- Two of these, one turned by 180°, make the four-sided roof of a candle lantern. Each covers two adjoining sides and must close against the other.
- Heights are from the table, distances from the centre.
- Four rails support the roof from below on seats 110 mm long and 10 mm wide, sloping at 47°. The seat plane is 208.8 mm high at 74.4 mm out.
- A square chimney stands on top. The wall of its foot lies between 20.6 and 21.2 mm out and is joined all round. Leave at least 30 mm square open beneath it.
- A latch reaches 88 mm out and should be sheltered. Nothing may pass 100 mm.
- A door swings below, up to 184 mm high.
- The handle pulls up on the chimney with 70 N.
- Hands touch the lower edge. Hot gas passes inside.
- 40,000 a year.

The seats fix the pitch at 47°. I take the eaves out to 90 mm, which covers the latch, and stop the sheet 18 mm from the centre. That leaves an opening of about 35 mm and 2.6 mm of sheet inside the chimney's foot for the weld.

The half is 0.6 mm DC01 steel, blanked in one stroke and folded on a brake. Two slopes meet at a hip bent by 62°, with a 0.6 mm inside radius. Splitting the roof in two leaves room for the bending punch, which a closed pyramid would trap.

The lower edges are hemmed: 4 mm is turned under, so along the sides hands meet a rounded fold and the long edge is stiffer. But the hem stops 3 mm short of each corner. The 0.6 mm edge is bare there, and at the free hip, the one without a bend, it would end in a sharp 56° point. So the blank rounds that point to a 0.8 mm radius, and the bare edges at the corners are deburred before folding. A 1.5 mm radius would uncover 0.8 mm of the other half's bend, which lies beneath the point and has a square corner. One hip carries an 8 mm lap that lies inside the other half and backs the weld. The lap starts 9 mm up the hip, because lower down it would strike the other half's hem.

CAD program (OpenSCAD, mm):

```openscad
/*
Roof half. Two hemmed slopes and a seam lap.

Z = 0 is the eave of the outer face, 193 mm above the table. The front faces -Y.
*/

$fn = 96;
eps = 0.001;                // overlap of joined pieces

T = 0.6;
R = 0.6;                    // inside bend radius
EAVE = 90;
PITCH = 47;
NECK = 18;                  // half the opening under the chimney
HEM = 4;                    // turned under
HEM_R = 0.3;
HEM_BACK = 2.5;
LAP = 8;                    // seam lap inside the hip
LAP_BACK = 9;
POINT_R = 0.8;              // foot of the free hip; still covers the square corner of the other half's bend
COS = cos(PITCH);
SLOPE_L = (EAVE - NECK) / COS;
HIP = acos(COS * COS);      // bend angle of a hip
HIP_SET = (R + T) * tan(HIP / 2);
LAP_SET = HIP_SET + T / sin(HIP);
HIP_RAKE = atan(1 / COS);   // between hip and eave, on a slope
HIP_L = SLOPE_L / sin(HIP_RAKE);
LAP_TAB = [[LAP_BACK, 0], [HIP_L - R, 0], [HIP_L - R, LAP], [LAP_BACK + LAP, LAP]];

// Corners of a slope, set back by `left` and `right` from its hips.
function trapezoid(height, left, right) =
    let (a = EAVE - left / sin(HIP_RAKE), b = EAVE - right / sin(HIP_RAKE))
    [[-a, 0], [b, 0], [b - height * COS, height], [height * COS - a, height]];

// Points of an arc about the origin.
function arc(r, from, to) =
    let (n = ceil($fn * abs(to - from) / 360))
    [for (i = [0:n]) let (t = from + (to - from) * i / n) r * [cos(t), sin(t)]];

// Puts children on a slope's outer face, X along the eave and Y uphill.
module on_slope(turn) {
    rotate(turn) translate([0, -EAVE, 0]) rotate([PITCH, 0, 0]) children();
}

// Puts children on the edge a-b of a face, X along the edge and Y inward.
module on_edge(a, b) {
    translate([a.x, a.y, 0]) rotate(atan2(b.y - a.y, b.x - a.x)) children();
}

// The bend that turns an edge of a sheet's face under.
module bend(length, angle, r) {
    tip = [-sin(angle), cos(angle)];
    ahead = -eps * [cos(angle), sin(angle)];
    rotate([90, 0, 90])
        linear_extrude(length)
            translate([0, -T - r])
                polygon(concat(
                    [[eps, T + r]],
                    arc(T + r, 90, 90 + angle),
                    [(T + r) * tip + ahead, r * tip + ahead],
                    arc(r, 90 + angle, 90),
                    [[eps, r]]
                ));
}

// The plane of the face beyond a bend, Y away from the bend and Z into the sheet.
module beyond(angle, r) {
    translate([0, 0, -T - r])
        rotate([angle, 0, 0])
            translate([0, 0, T + r])
                rotate([180, 0, 0])
                    children();
}

module sheet(corners, free_hip) {
    // the free hip: hands touch its point
    centre = corners[0] + POINT_R * [1 / tan(HIP_RAKE / 2), 1];
    foot = free_hip
        ? [for (p = arc(POINT_R, 90 + HIP_RAKE, 270)) centre + p]
        : [corners[0]];
    translate([0, 0, -T])
        linear_extrude(T)
            polygon(concat(foot, [corners[1], corners[2], corners[3]]));
}

module slope(left, right) {
    corners = trapezoid(SLOPE_L, left, right);
    hem = trapezoid(HEM, HEM_BACK, HEM_BACK);

    sheet(corners, left == 0);

    on_edge(hem[0], hem[1])
        bend(norm(hem[1] - hem[0]), 180, HEM_R);
    translate([0, 0, -2 * T - 2 * HEM_R])
        linear_extrude(T)
            polygon(hem);

    on_edge(corners[1], corners[2])
        bend(HIP_L, HIP, R);
}

module lap() {
    corners = trapezoid(SLOPE_L, HIP_SET, LAP_SET);
    on_edge(corners[1], corners[2])
        beyond(HIP, R)
            linear_extrude(T)
                polygon(LAP_TAB);
}

// A second seam, on the rear right hip, leaves room for the bending punch
union() {
    on_slope(0) slope(0, HIP_SET);
    on_slope(90) {
        slope(HIP_SET, LAP_SET);
        lap();
    }
}
```
